Inside a robot's elbow a hollow drive shaft spins round the torch cable. A standing tube must keep the two apart.

Datum: the outer face of the plate that holds the tube; depths run inward from it.
- Plate: hole Ø55.9, four M4 threads on a 70 mm circle at 45°.
- Spinning bores: Ø59 from 17 mm deep, Ø55 from 110 to 175 mm.
- Beyond them the forearm's Ø60 passage turns by ±150°; the tube should end there, 180 to 193 mm deep.
- Cables of 30, 13 and 9 mm lie side by side within 48 mm. They slide and twist in the tube all day and enter it at a slant from outside.
- No contact with the shaft, no sharp edge where the cables enter.
- 1,000 a year.

Cables rub here all day, so I want a slippery, tough plastic: acetal. A thin tube 193 mm long with a flange is a lot of turning, and 1,000 a year pays for a mould.

The gap between cables and shaft is narrow, so the draft has to serve both sides. The bore opens from 48.5 mm at the far end to 51.9 at the mouth, and the outside shrinks from 55.5 to 52.1 the other way. That is half a degree on each, with an even wall of 1.8 mm. Where the Ø55 bore begins, the tube has come down to 53.5 mm and clears it by 0.7 mm all round.

The flange is Ø82 x 3 with four 4.5 mm holes. A radius at its root would keep the tube from seating in the plate, so the R1 is sunk into the flange, in a groove 0.9 mm deep. The mouth is rounded with R3 for the cables. They rub over the far end too as the forearm turns, and a square edge there would chafe them, so the bore ends in an R1, which leaves 0.8 mm of the wall flat. The core draws out through the mouth, so the mould's cavity has to form this R1. The seam between the two lies where the round meets the bore, and must be free of flash.

The model, in build123d:

```python
"""Guard tube. z = 0 is the plate's outer face and z runs outward, so the brief's depths are negative here."""

import math
from dataclasses import dataclass, replace
from build123d import *

ELBOW_OFFSET = 215
PITCH = {3: 0.5, 4: 0.7, 5: 0.8, 6: 1, 8: 1.25, 10: 1.5, 12: 1.75}
TAP_DRILL = {3: 2.5, 4: 3.3, 5: 4.2, 6: 5, 8: 6.8, 10: 8.5, 12: 10.2}
CLEARANCE = {3: 3.4, 4: 4.5, 5: 5.5, 6: 6.6, 8: 9, 10: 11, 12: 13.5}
RIGHT = Vector(1, 0, 0)
BACK = Vector(0, 1, 0)


def facing(origin, way):
    """The place of a round piece whose own z points that way."""
    return Location(Plane(origin, x_dir=BACK if abs(way.X) > 0.5 else RIGHT, z_dir=way))


def spot(place, *point):
    return (place * Pos(*point)).position


def heading(place, way):
    return spot(place, *way) - place.position


def polar(radius, angle):
    return radius * math.cos(math.radians(angle)), radius * math.sin(math.radians(angle))


def ring_of(count, circle, start=0):
    return [polar(circle / 2, start + 360 * k / count) for k in range(count)]


def points_on(place, points, z=0):
    return tuple(spot(place, u, v, z) for u, v in points)


def rounds(corners, closed=True):
    """The corner circles (u, v, radius) of a polygon that runs anticlockwise; a hollow corner's radius comes out negative."""
    out = []
    for k in range(len(corners)) if closed else range(1, len(corners) - 1):
        before, here, after = (Vector(*corners[i % len(corners)][:2]) for i in (k - 1, k, k + 1))
        a, b, radius = (before - here).normalized(), (after - here).normalized(), corners[k][2]
        centre = here + (a + b).normalized() * (radius / math.sin(math.acos(a.dot(b)) / 2)) if radius else here
        out.append((centre.X, centre.Y, math.copysign(radius, b.cross(a).Z)))
    return out


def outline(circles, plane=Plane.XY, inset=0):
    """The face inside a band that runs anticlockwise round these circles."""
    circles = [(u, v, r - inset) for u, v, r in circles]
    normals = [math.atan2(b[1] - a[1], b[0] - a[0]) - math.acos((a[2] - b[2]) / math.dist(a[:2], b[:2])) for a, b in zip(circles, circles[1:] + circles[:1])]
    rim = lambda c, angle: plane.from_local_coords((c[0] + c[2] * math.cos(angle), c[1] + c[2] * math.sin(angle)))
    edges = []
    for k, circle in enumerate(circles):
        enter, leave = normals[k - 1], normals[k]
        if abs(circle[2]) > 1e-6:
            turn = (leave - enter) % math.tau if circle[2] > 0 else -((enter - leave) % math.tau)
            edges.append(Edge.make_three_point_arc(rim(circle, enter), rim(circle, enter + turn / 2), rim(circle, leave)))
        edges.append(Edge.make_line(rim(circle, leave), rim(circles[(k + 1) % len(circles)], leave)))
    return Face(Wire(edges))


def chamfered(profile):
    """The corners of a turned section: (diameter, z) is sharp, (diameter, z, c) has a chamfer."""
    out = []
    for k, (d, z, *c) in enumerate(profile):
        for other in (profile[k - 1], profile[(k + 1) % len(profile)]) if c else ():
            share = c[0] / math.hypot((other[0] - d) / 2, other[1] - z)
            out.append((d + (other[0] - d) * share, z + (other[1] - z) * share))
        out += [] if c else [(d, z)]
    return out


def half_section(profile):
    return Face(Wire.make_polygon([(d / 2, 0, z) for d, z in chamfered(profile)]))


def cast_round(corners, place=Location()):
    """A body of revolution with blended corners (radius, z, blend)."""
    return Solid.revolve(outline(rounds(corners), Plane.XZ), 360, Axis.Z).moved(place)


@dataclass(frozen=True, eq=False)
class Holes:
    """Like holes, entered against way: "drill" (through), "flat" (a counterbore), "tap" (blind), "tap through", "port" (a fine thread), "ream" or "blind"."""

    points: tuple
    way: Vector
    d: float
    depth: float
    kind: str = "drill"

    @property
    def drilled(self):
        return self.depth + {"tap": math.ceil(2.5 * PITCH.get(self.d, 1)), "ream": 1}.get(self.kind, 0)

    @property
    def drill(self):
        return TAP_DRILL[self.d] if self.kind.startswith("tap") else self.d - 0.2 * (self.kind == "ream")

    def moved(self, place):
        return replace(self, points=tuple(spot(place, *p) for p in self.points), way=heading(place, self.way))

    def within(self, place):
        return self.moved(place.inverse())

    def solids(self):
        core = [(self.drill, -self.depth), (self.drill, -self.drilled)] if self.drilled > self.depth else []
        section = [(0, 0), (self.d, 0), (self.d, -self.depth), *core, (0, -self.drilled)]
        one = Solid.revolve(half_section(section), 360, Axis.Z)
        return [one.moved(Location(Plane(p, z_dir=self.way))) for p in self.points]

    def threads(self):
        return [{"male": False, "d": self.d, "pitch": PITCH[self.d], "from": list(p), "to": list(p - self.way * self.depth)} for p in self.points]


@dataclass(frozen=True, eq=False)
class Screws:
    """A screwed joint: points on the mating face, the way to the heads, size, length and the thickness that is clamped."""

    points: tuple
    way: Vector
    size: int
    length: float
    grip: float

    @property
    def heads(self):
        return tuple(p + self.way * self.grip for p in self.points)

    @property
    def places(self):
        return [Location(Plane(p, z_dir=self.way)) for p in self.heads]

    @property
    def taps(self):
        return Holes(self.points, self.way, self.size, math.ceil(self.length - self.grip + 2 * PITCH[self.size]), "tap")

    def taps_through(self, thick):
        return Holes(self.points, self.way, self.size, thick, "tap through")

    @property
    def clears(self):
        return Holes(self.heads, self.way, CLEARANCE[self.size], self.grip)

    def clears_from_face(self, beyond=0):
        return Holes(self.points, -self.way, CLEARANCE[self.size], self.grip + beyond)

    def moved(self, place):
        return replace(self, points=tuple(spot(place, *p) for p in self.points), way=heading(place, self.way))


def machine(*features):
    for feature in features:
        add(feature.solids(), mode=Mode.SUBTRACT)


BARREL_BACK = -34
TAIL_THICK = 5
TAIL = facing((0, BARREL_BACK, ELBOW_OFFSET), BACK)
GUARD = TAIL * Pos(0, 0, TAIL_THICK)
GUARD_D, GUARD_PASSAGE, GUARD_LONG, GUARD_TAPER, GUARD_FLANGE = 55.5, 48.5, 190, 3.4, (82, 3)
GUARD_ROOT_R, GUARD_MOUTH_R, GUARD_END_R, GUARD_RELIEF = 1, 3, 1, (62, 1.5)  # the relief: where it runs out, and how deep its corner lies
GUARD_BORE = [(GUARD_PASSAGE / 2, -GUARD_LONG, GUARD_END_R), ((GUARD_PASSAGE + GUARD_TAPER) / 2, GUARD_FLANGE[1], GUARD_MOUTH_R)]  # radius, z, blend
GUARD_OUTSIDE = [((GUARD_D - GUARD_TAPER) / 2, -GUARD_LONG, 0), (GUARD_D / 2, GUARD_RELIEF[1], GUARD_ROOT_R), (GUARD_RELIEF[0] / 2, 0, 0), (GUARD_FLANGE[0] / 2 - 0.1, 0, 0), (GUARD_FLANGE[0] / 2, GUARD_FLANGE[1], 0)]
GUARD_SCREWS = Screws(points_on(GUARD, ring_of(4, 70, 45)), BACK, 4, 8, GUARD_FLANGE[1])
GUARD_CUTS = [GUARD_SCREWS.clears.within(GUARD)]

with BuildPart() as tube:
    add(cast_round([*GUARD_OUTSIDE, *GUARD_BORE[::-1]]))
    machine(*GUARD_CUTS)

result = tube.part
```
